- Push key of a forearm controller, worked by a knuckle or the edge of a hand. Two white and one grey per product: 300 a year.
- Datum: the lid's top face; depths run down.
- In the top face is a seat of 60.5 × 22.5 mm, 0.6 deep, with a rim all round. A 0.25 mm film lies in it, cut out round the key.
- Window in the seat's floor: 9.6 × 6.2 mm with round ends, from depth 0.6 to 1.6.
- Below it a pocket, 10.0 × 8.0 mm with round ends, to depth 3.0.
- A 0.5 mm rubber sheet closes the pocket. Under it is a switch with a 2.4 mm plunger, which closes at 2.6 N within 0.25 mm.
- A flat edge laid across the lid must not press the key, and no tolerance may hold the switch down.
- The key must not fall out. Sweat and splashes.

Shut in between lid and rubber sheet, the key needs no hinge or clip. Its face is 9 × 5.6 mm, 0.3 mm clear of the window all round, and lies 0.1 mm below the lid's top, so a table edge that spans the seat rests on its rim. It stands 0.25 mm above the film, so a knuckle can press it through the whole stroke.

A flange of 9.4 × 7.4 mm keeps it in. Along its length it would pass the window, but across it laps each side by 0.6 mm. The flange starts 0.3 mm under the lid. That play takes up tolerances, so the switch is never held down.

A pip of 2.4 mm, the plunger's own diameter, presses the switch through the sheet. It stands 0.3 mm below the flange, so the flange stays off the rubber over the 0.25 mm stroke.

PA12 is sintered with the face up. The face's edge is rounded by 0.3 mm for the skin.

CAD program (FreeCAD, mm):

```python
"""Key. Shut in between the lid and the seal, through which its pip presses the switch."""

import FreeCAD as App
import Part
from FreeCAD import Vector

LID_T = 1.6
BOARD_TOP = -6
KEY = (9, 5.6)
KEY_SUNK = 0.1
KEY_PLAY, KEY_FLANGE = 0.3, (9.4, 7.4, 0.8)  # play under the lid, so that no tolerance holds a switch down
SEAL_T = 0.5
SWITCH_H = 2.5
PLUNGER_D = 2.4


def slot(length, width, z, height):
    r = width / 2
    c = length / 2 - r
    a, b = Vector(-c, -r, z), Vector(c, -r, z)
    d, e = Vector(c, r, z), Vector(-c, r, z)
    wire = Part.Wire([
        Part.LineSegment(a, b).toShape(),
        Part.Arc(b, Vector(c + r, 0, z), d).toShape(),
        Part.LineSegment(d, e).toShape(),
        Part.Arc(e, Vector(-c - r, 0, z), a).toShape(),
    ])
    return Part.Face(wire).extrude(Vector(0, 0, height))


SEAL_TOP = BOARD_TOP + SWITCH_H + SEAL_T

flange = -LID_T - KEY_PLAY
key = slot(*KEY, flange, -KEY_SUNK - flange)
key = key.makeFillet(0.3, [e for e in key.Edges if e.CenterOfMass.z > -KEY_SUNK - 0.01])
rim = slot(*KEY_FLANGE[:2], flange - KEY_FLANGE[2], KEY_FLANGE[2])
plunger = Part.makeCylinder(PLUNGER_D / 2, flange - SEAL_TOP, Vector(0, 0, SEAL_TOP))

result = key.fuse([rim, plunger]).removeSplitter()
Part.show(result)
```
